The cap joins a motor's magnet ring to its propeller and must draw cooling air out through itself, turning either way at 6,482 rpm. Heights are from the ring's upper face. The ring is 68.8 mm outside and 66.6 mm in the bore. Its 28 magnets, 5.5 mm wide, end at −1.6. The upper bearing's inner ring, 9.4 mm across, lies at −2.2, and a fixed tube of 21.2 mm diameter round it ends at −1.7. Coils reach +1.3 inside radius 30, on a fixed stator of 62 mm diameter that ends at −1.7. The propeller sits at +8.5, on M3 holes on 12 and 18 mm circles. A cover over it has two M3 screws, opposite each other on the 12 mm circle, which reach down to −1.7 when no propeller is fitted. A 6 mm shaft has a flange of 7.2 × 1.5 mm that must stay below that seat. Thrust is 65 N and torque 1.68 N m. Openings must stop a 1 mm wire. 3,000 are made a year.

Spigot and shaft bore must run true to each other, so both are turned in one chucking from 6061-T6; the fan and magnet gaps are milled. The spigot is 0.08 mm over the ring's bore, and heat tightens it, as aluminium grows more than steel.

Twelve radial vanes, 1 mm thick, work in both directions. Their edges at 2.2 clear the coils by 0.9 mm. Air leaves through two rows of 0.8 mm slits. A heel on each vane carries the rim below the slits, with 1.68 / 0.031 / 12 = 4.5 N of torque load each. Fingers below the spigot space the magnets and take their torque.

A nose 8.6 mm across bears on the inner ring alone, and a lip overlaps the tube by 0.5 mm to shed drips. The shaft's flange sits in a recess 1.7 mm deep, 0.2 under the seat. The two holes for the cover's screws run through, and stop the 1 mm wire only with the screws in.

CAD program (CadQuery, mm):

```python
"""Bell cap. Its z = 0 is the ring's upper face; the places from SEAT_Z down to CAP_Z in the list below are counted from the motor's mounting face, 21.5 lower."""

import math
import cadquery as cq

MOTOR_R = 34.4
SEAT_Z = 30  # propeller seat
LEAD_IN = 0.3  # chamfer where pieces go together
EDGE = 0.2  # broken edge
RIM_SLIT = 0.8  # air slits in the rim; they stop the 1 mm wire of IP4X
DRILL_POINT = 140
SHAFT_D = 6
BEARING_W = 6
UPPER_BEARING_Z = 13.3
NOSE_Z = UPPER_BEARING_Z + BEARING_W
SHEETS, SHEET_T = 49, 0.2
STACK_Z, STACK_H = 10, SHEETS * SHEET_T
RIM_TOP = 8.3
RUNNING_GAP, RING_H, RING_BORE = 0.5, 12.7, 66.6
POLES = 28
MAGNET_W = 5.5
MAGNET_L = 10
RING_Z = RIM_TOP + RUNNING_GAP
MAGNET_Z = STACK_Z + (STACK_H - MAGNET_L) / 2
CAP_Z = RING_Z + RING_H
CAP_H, CAP_RIM_H, CAP_CROWN_H, CAP_EDGE = SEAT_Z - CAP_Z, 6.7, 6.9, 0.5
SEAT_R, SEAT_BLEND, CROWN_R = 12, 1, 15  # the crown is flat out to CROWN_R, and falls from there
RING_PRESS = 0.08
SPIGOT_IN, SPIGOT_H, FINGER_H, MAGNET_PLAY = 32, CAP_Z - MAGNET_Z - MAGNET_L, 1.2, 0.1
NOSE_R, NOSE_H, LIP_IN, LIP_FLOOR, CAP_HUB_R = 4.3, CAP_Z - NOSE_Z, 11.1, -1.2, 12
VANES, VANE_T, VANE_CORNER, VANE_EDGE_Z, FAN_FLOOR = 12, 1, 2.3, 2.2, 5.7  # the vanes' roots lie over the air inlets in the stator's hub, at radius 11.5 to 16.5
VANE_ANGLE, FAN_IN, FAN_OUT = 180 / VANES, CAP_HUB_R + 0.2, SPIGOT_IN - 0.2
HEEL_R, HEEL_Z = 30.2, 0.5  # each vane's heel carries the rim below the slits
CAP_SLITS, CAP_SLIT_R = (2.7, FAN_FLOOR - RIM_SLIT), 31.2
PROP_HOLES = [(12, 0), (18, 45)]  # 4 x M3 on 12 and 4 x M3 on 18, the usual propeller patterns
M3, M3_PITCH, M3_SINK_D, PROP_TAP, PROP_DRILL = 3, 0.5, 3.3, 7.6, 8.4
FLANGE_D, FLANGE_T, FLANGE_PLAY = 7.2, 1.5, 0.3
FLANGE_SUNK = 0.2  # the propeller sits on the cap, never on the flange
FLANGE_RECESS = FLANGE_T + FLANGE_SUNK
COVER_SPAN, COVER_ANGLES = PROP_HOLES[0][0], (0, 180)


def polar(r, angle):
    return r * math.cos(math.radians(angle)), r * math.sin(math.radians(angle))


def section(points):
    """Half section through the axis, from (radius, height) points."""
    return cq.Workplane("XZ").polyline(points).close()


def tapped_hole(d, pitch, tap, drill, sink_d):
    """What a blind tapped hole takes away; its mouth is at the origin and it runs along +z."""
    core = (d - pitch) / 2
    point = core / math.tan(math.radians(DRILL_POINT / 2))
    return section([
        (0, 0), (sink_d / 2, 0), (d / 2, (sink_d - d) / 2), (d / 2, tap), (core, tap), (core, drill), (0, drill + point)
    ]).revolve(360, (0, 0, 0), (0, 1, 0))


def slit(root_r, z):
    """An air slit round a rim."""
    return cq.Workplane(origin=(0, 0, z)).circle(MOTOR_R + 1).circle(root_r).extrude(RIM_SLIT)


def fan_passage():
    """The room between two vanes, on +x. The vanes are radial, as the motor runs either way."""
    inner, outer = [VANE_ANGLE - math.degrees(math.asin(VANE_T / 2 / r)) for r in (FAN_IN, FAN_OUT)]
    return (
        cq.Workplane()
        .moveTo(*polar(FAN_IN, -inner))
        .threePointArc((FAN_IN, 0), polar(FAN_IN, inner))
        .lineTo(*polar(FAN_OUT, outer))
        .threePointArc((FAN_OUT, 0), polar(FAN_OUT, -outer))
        .close()
        .extrude(FAN_FLOOR)
        .edges("|Z")
        .fillet(VANE_CORNER)
    )


spigot_r, tip, bore_r, flange_r = (RING_BORE + RING_PRESS) / 2, -SPIGOT_H - FINGER_H, SHAFT_D / 2, (FLANGE_D + FLANGE_PLAY) / 2

# hub with its nose on the upper bearing, drip lip, crown, rim and spigot
cap = section([
    (bore_r, -NOSE_H), (NOSE_R, -NOSE_H), (NOSE_R, LIP_FLOOR), (LIP_IN, LIP_FLOOR), (LIP_IN, -NOSE_H), (CAP_HUB_R, -NOSE_H),
    (CAP_HUB_R, VANE_EDGE_Z), (HEEL_R, VANE_EDGE_Z), (HEEL_R, HEEL_Z), (SPIGOT_IN, HEEL_Z), (SPIGOT_IN, tip),
    (spigot_r - LEAD_IN, tip), (spigot_r, tip + LEAD_IN), (spigot_r, 0), (MOTOR_R - EDGE, 0), (MOTOR_R, EDGE),
    (MOTOR_R, CAP_RIM_H - CAP_EDGE), (MOTOR_R - CAP_EDGE, CAP_RIM_H), (CROWN_R, CAP_CROWN_H), (SEAT_R, CAP_CROWN_H),
    (SEAT_R, CAP_H - EDGE), (SEAT_R - EDGE, CAP_H),
    (flange_r + EDGE, CAP_H), (flange_r, CAP_H - EDGE), (flange_r, CAP_H - FLANGE_RECESS), (bore_r + LEAD_IN, CAP_H - FLANGE_RECESS),
    (bore_r, CAP_H - FLANGE_RECESS - LEAD_IN),
]).revolve(360, (0, 0, 0), (0, 1, 0))

# blend at the foot of the propeller boss
cap = (
    cap.edges("%CIRCLE")
    .filter(lambda e: abs(e.radius() - SEAT_R) < 1e-3 and abs(e.Center().z - CAP_CROWN_H) < 1e-3)
    .fillet(SEAT_BLEND)
)

# centrifugal fan, blowing out through two rows of slits
passage = fan_passage()
for i in range(VANES):
    cap = cap.cut(passage.rotate((0, 0, 0), (0, 0, 1), i * 360 / VANES))
for z in CAP_SLITS:
    cap = cap.cut(slit(CAP_SLIT_R, z))

# gaps that space the magnets and take their torque
cap = cap.cut(
    cq.Workplane(origin=(0, 0, tip))
    .polarArray(SPIGOT_IN, 0, 360, POLES)
    .rect(MAGNET_W, MAGNET_W + MAGNET_PLAY)
    .extrude(FINGER_H)
)

# propeller threads; the two that the cover's screws fill run through
thread = tapped_hole(M3, M3_PITCH, PROP_TAP, PROP_DRILL, M3_SINK_D).val()
seat_down = cq.Plane(origin=(0, 0, CAP_H), xDir=(1, 0, 0), normal=(0, 0, -1))
for pcd, angle in PROP_HOLES:
    cap = cap.cut(
        cq.Workplane(seat_down)
        .polarArray(pcd / 2, angle, 360, 4)
        .eachpoint(lambda loc: thread.moved(loc), True)
    )
cap = cap.cut(
    cq.Workplane()
    .pushPoints([polar(COVER_SPAN / 2, angle) for angle in COVER_ANGLES])
    .circle(M3 / 2)
    .extrude(CAP_H + 1, both=True)
)

result = cap
```
